Holds the sensor that gives a chain feed its zero point, 60 a year. Measure x from the chain's middle plane toward the machine's centre, y back from the front shaft's axis, and d down from the table's underside.

- Table: two M5 threads at x 54, y 124 and 140.
- Sensor: M12 x 1, 42 mm of thread, 25 g, axis along x at y 0, d 110. Its face must stand at x 10.8, looking at the passing pusher.
- Keep clear of the bearing block: x 35 to 73, y ±64, down to d 65.
- Keep clear of the sprocket's hub: 46 mm diameter about y 0, d 33, out to x 24.
- Bolt heads on the moving chain reach x 9.5.
- Egg drips past it, and it is set once by a fitter.

The sensor belongs straight below the shaft, but the bearing block fills the table there. So the foot sits behind the block, and a leg leans forward 132 mm and down to d 110.

One piece of 3 mm stainless 304 does this: laser cut, with a single square fold between foot and leg. The lean is in the blank's outline, so it costs no second bend. The foot is 40 x 32 mm with two 5.5 mm holes.

The leg lies at x 24 to 27. That is beside the bearing block, and where it passes the shaft it runs well below the hub. It widens to about 43 mm across the leaning part, and its corners are rounded by 6 mm.

The sensor sits in a plain 12.5 mm hole between two nuts. It stands about 13 mm out of the sheet, and the fitter sets the gap by turning the nuts, so the fold needs no tight tolerance.

The part in CadQuery (millimetres):

```python
"""Datum bracket, drawn upside down: z is the brief's d, x = 0 lies at its x 24, and y runs forward from its y 132."""

import math
import cadquery as cq

CLEAR = {3: 3.4, 4: 4.5, 5: 5.5, 6: 6.6, 8: 9.0}
BEND_R = {1.5: 1.5, 2: 2, 3: 4, 4: 6, 6: 12}  # inside radius by sheet thickness
DECK_T = 10
DECK_Z = 440
UNDER_Z = DECK_Z - DECK_T
LANE_X, CHAIN_GAUGE, RAIL_GAUGE = -128, 382, 274
CHAIN_X = (LANE_X - CHAIN_GAUGE / 2, LANE_X + CHAIN_GAUGE / 2)
RAIL_X = (LANE_X - RAIL_GAUGE / 2, LANE_X + RAIL_GAUGE / 2)
CHAIN_P = 12.7
SPROCKET_N, RUN_LINKS = 26, 47
SPROCKET_R = CHAIN_P / 2 / math.sin(math.pi / SPROCKET_N)
PILLOW_H = 33.3
SHAFT_Z = UNDER_Z - PILLOW_H
FRONT_SHAFT_Y = 128
SHAFT_Y = (FRONT_SHAFT_Y, FRONT_SHAFT_Y + RUN_LINKS * CHAIN_P)
CHAIN_Z = SHAFT_Z + SPROCKET_R
DOG_TOP = 29
SENSOR_HOLE = 12.5
DATUM_X, DATUM_Y, DATUM_Z = CHAIN_X[0] + 24, SHAFT_Y[0], CHAIN_Z - 2 * SPROCKET_R - DOG_TOP + 5  # sees the left dog under the drive sprocket, where the chain can't sag
DATUM_W, DATUM_FOOT, DATUM_FOOT_Y, DATUM_KNEE, DATUM_R, DATUM_T, DATUM_PAIR = 32, 40, 260, 24, 6, 3, 8


def grid(xs, ys):
    return [(x, y) for x in xs for y in ys]


def pair(middle, apart):
    return middle - apart / 2, middle + apart / 2


DATUM_SCREWS = grid([RAIL_X[0]], pair(DATUM_FOOT_Y, 2 * DATUM_PAIR))


def angle(foot, leg, t, half):
    """Sheet with one square bend: the foot runs along x, the leg along z."""
    return (
        cq.Workplane("XZ")
        .polyline([(0, 0), (foot, 0), (foot, t), (t, t), (t, leg), (0, leg)])
        .close()
        .extrude(half, both=True)
        .edges(cq.selectors.NearestToPointSelector((0, 0, 0)))
        .fillet(BEND_R[t] + t)
        .edges(cq.selectors.NearestToPointSelector((t, 0, t)))
        .fillet(BEND_R[t])
    )


half, rise, reach, drop = DATUM_W / 2, BEND_R[DATUM_T] + DATUM_T, DATUM_FOOT_Y - DATUM_Y, UNDER_Z - DATUM_Z

# the foot lies behind the pillow block, and the leg leans forward under the sprocket
leg = (
    cq.Workplane("YZ")
    .polyline([(-half, rise), (half, rise), (half, DATUM_KNEE), (reach + half, drop - half), (reach + half, drop + half),
               (reach - half, drop + half), (-half, DATUM_KNEE + DATUM_W)])
    .close()
    .extrude(DATUM_T)
    .edges("|X and (not <Z)")
    .fillet(DATUM_R)
)
bracket = (
    leg.union(angle(DATUM_FOOT, DATUM_KNEE / 2, DATUM_T, half))
    .copyWorkplane(cq.Workplane("XY", origin=(0, 0, DATUM_T)))
    .pushPoints([(x - DATUM_X, y - DATUM_FOOT_Y) for x, y in DATUM_SCREWS])
    .hole(CLEAR[5], DATUM_T)
    .copyWorkplane(cq.Workplane("YZ", origin=(DATUM_T, 0, 0)))
    .pushPoints([(reach, drop)])
    .hole(SENSOR_HOLE, DATUM_T)
)

result = bracket
```
